Rotor shaft for a 2.6 kW servo motor, 3,000 rpm at most and 10,000 a year, carrying 25 N m peak, 490 N sideways 39 mm in front of the mounting face and 196 N endways. Measured from that face toward the rear, it offers a 22 h6 end from -67 with an 8 mm key 56 long, runs in a lip seal from -4.5 to 2.5, and sits in a 25 mm bore bearing from 10 to 25 that must be located both ways (inner ring 33.6 mm outside). Next come a rotor core with a 30 mm bore and a 6 mm wide inner tab from 37 to 121, with a 4 mm balance ring at each end, and a 20 mm bore bearing from 166 to 180. An encoder hub with a 9 mm bore seats at 190, is drawn up by an M4 screw, and has a flat 4 mm from the axis that must line up with the core's tab.

Diameters climb from both ends to one 35 mm collar at 28.5 to 33, so everything slides on from its own side and the first balance ring and the core stop against the collar. I turn it from C45, which can be hardened locally where the seal runs, and grind the fits between centres.

A 31 mm shoulder backs the front bearing, clear of the 33.6 mm edge of its inner ring. A 1.3 mm circlip groove on the other side locks it. The worst nominal bending stress is at the 22 mm step beside the bearing: 490 N × 45 mm gives 21 MPa, low for C45 even turning under load.

The core's seat is 30.05 mm, a 0.05 shrink fit, with a keyway 1.8 deep for the tab. Behind it the shaft drops to 26 mm, so the core doesn't drag over a long fit.

The output keyway is 7.97 wide and grips the key. Both keyways and the stub's flat face the same way, so one milling set-up clocks the encoder to the magnets. Reliefs 0.3 deep let the wheel run out at the ground shoulders.

The model, in build123d:

```python
"""Shaft."""

import math
from build123d import *

PITCH = {3: 0.5, 4: 0.7, 5: 0.8}
LEAD_IN = 0.5
FRONT_BEARING, FRONT_BEARING_AT = (25, 52, 15, 33.6), 10  # 6205: bore, outside, width, inner ring's outside
RETAINER_AT = FRONT_BEARING_AT + FRONT_BEARING[2]
REAR_BEARING, REAR_BEARING_AT = (20, 47, 14, 28.6), 166  # 6204
SHAFT_D, SHAFT_OUT = 22, 67
KEY_W, KEY_H, KEY_L, KEYWAY_DEPTH = 8, 7, 56, 4
KEYWAY_W = KEY_W - 0.03  # P9, a tight seat
JOURNAL_AT, JOURNAL_OVER = 6, 0.01  # k5
CLIP_GROOVE_D = 23.9
CLIP_GROOVE_W = 1.3
SHOULDER_D, COLLAR_D, COLLAR_AT = 31, 35, 28.5
CORE_SEAT_D, CORE_GRIP, NECK_D = 30, 0.05, 26
TAB_W, TAB_WAY_DEPTH = 6, 1.8  # the keyway for the rotor sheets
TAIL_D, STUB_D, STUB_AT, STUB_L, STUB_TAP = 16, 9, 190, 16, 12
FLAT_R, FLAT_L, FLAT_PLAY = 4, 11, 0.02  # the stub's flat, in line with the keyways, clocks the encoder's tracks to the magnets
RELIEF_W, RELIEF_DEPTH = 2, 0.3
CENTRE_D, STUB_CENTRE_D = 4, 5.5  # centre holes, 60 degrees
SHEET_T, SHEETS, CORE_AT = 0.5, 168, 37
CORE_L = SHEETS * SHEET_T
CORE_END = CORE_AT + CORE_L
RING_T = 4
RING_AT = CORE_AT - RING_T


def lean(depth, draft):
    return depth * math.tan(math.radians(draft))


def outline(corners, plane=Plane.XZ):
    """A sketch through the corners; a third number rounds that corner. On XZ they are (radius, station)."""
    with BuildSketch(plane) as sketch:
        Polygon(*[c[:2] for c in corners], align=None)
        for x, y, r in (c for c in corners if len(c) == 3):
            fillet(sketch.vertices().sort_by_distance((x, y, 0))[0], r)
    return sketch.sketch


def tap_drill_depth(size, thread):
    return thread + 2.5 * PITCH[size]


def blind_hole(d, depth, thread=None):
    """A drilled hole from z = 0 down, with the drill's point; thread: (size, length) at its mouth."""
    mouth = [(thread[0] / 2, 0), (thread[0] / 2, -thread[1]), (d / 2, -thread[1])] if thread else [(d / 2, 0)]
    with BuildPart() as hole:
        revolve(outline([(0, 0), *mouth, (d / 2, -depth), (0, -depth - lean(d / 2, 20))]), Axis.Z)
    return hole.part


def tapped_hole(size, thread):
    return blind_hole(size - PITCH[size], tap_drill_depth(size, thread), (size, thread))


def shaft_steps():
    """The shaft's steps from the tip: (diameter, from, to)."""
    stations = [-SHAFT_OUT, JOURNAL_AT, RETAINER_AT, COLLAR_AT, RING_AT, CORE_END + RING_T + 1, REAR_BEARING_AT, REAR_BEARING_AT + REAR_BEARING[2] + 0.5, STUB_AT, STUB_AT + STUB_L]
    diameters = [SHAFT_D, FRONT_BEARING[0] + JOURNAL_OVER, SHOULDER_D, COLLAR_D, CORE_SEAT_D + CORE_GRIP, NECK_D, REAR_BEARING[0] + JOURNAL_OVER, TAIL_D, STUB_D - 0.02]
    return list(zip(diameters, stations, stations[1:]))


def shaft_grooves():
    """The circlip's groove and the reliefs at the ground shoulders: (diameter, from, to)."""
    steps = shaft_steps()
    reliefs = [(steps[1], -1), (steps[4], 1), (steps[6], 1), (steps[8], 1)]
    return [(CLIP_GROOVE_D, FRONT_BEARING_AT - CLIP_GROOVE_W, FRONT_BEARING_AT)] + [
        (round(d - 2 * RELIEF_DEPTH, 1), *((a, a + RELIEF_W) if way > 0 else (b - RELIEF_W, b))) for (d, a, b), way in reliefs]


steps, corners = shaft_steps(), []
for k, (d, a, b) in enumerate(steps):  # each step is chamfered on the side away from the collar
    r = d / 2
    corners += [(r - LEAD_IN, a), (r, a + LEAD_IN)] if k < 4 else [(r, a)]
    corners += [(r, b - LEAD_IN), (r - LEAD_IN, b)] if k > 3 else [(r, b)]
with BuildPart() as shaft:
    revolve(outline([(0, -SHAFT_OUT), *corners, (0, STUB_AT + STUB_L)]), Axis.Z)
    for d, a, b in shaft_grooves():
        revolve(outline([(d / 2, a), (COLLAR_D, a), (COLLAR_D, b), (d / 2, b)]), Axis.Z, mode=Mode.SUBTRACT)
    with Locations((0, 0, -SHAFT_OUT)):
        Cone(CENTRE_D / 2, 0, lean(CENTRE_D / 2, 60), align=(Align.CENTER, Align.CENTER, Align.MIN), mode=Mode.SUBTRACT)
    with Locations((0, 0, STUB_AT + STUB_L)):
        add(tapped_hole(4, STUB_TAP), mode=Mode.SUBTRACT)
        Cone(0, STUB_CENTRE_D / 2, lean(STUB_CENTRE_D / 2, 60), align=(Align.CENTER, Align.CENTER, Align.MAX), mode=Mode.SUBTRACT)
    with BuildSketch(Plane.XZ.offset(KEYWAY_DEPTH - SHAFT_D / 2)):  # keyway, open at the tip
        with Locations((0, -SHAFT_OUT)):
            SlotOverall(2 * KEY_L, KEYWAY_W, rotation=90)
    extrude(amount=-KEY_H, mode=Mode.SUBTRACT)
    with BuildSketch(Plane.XZ.offset(TAB_WAY_DEPTH - CORE_SEAT_D / 2)):  # keyway for the sheets' tabs
        with Locations((0, CORE_END)):
            SlotCenterToCenter(2 * CORE_L, TAB_W, rotation=90)
    extrude(amount=-TAB_W, mode=Mode.SUBTRACT)
    with Locations((0, FLAT_R - FLAT_PLAY, STUB_AT + STUB_L)):  # flat for the encoder's hub
        Box(STUB_D, STUB_D, FLAT_L, align=(Align.CENTER, Align.MIN, Align.MAX), mode=Mode.SUBTRACT)

result = shaft.part
```
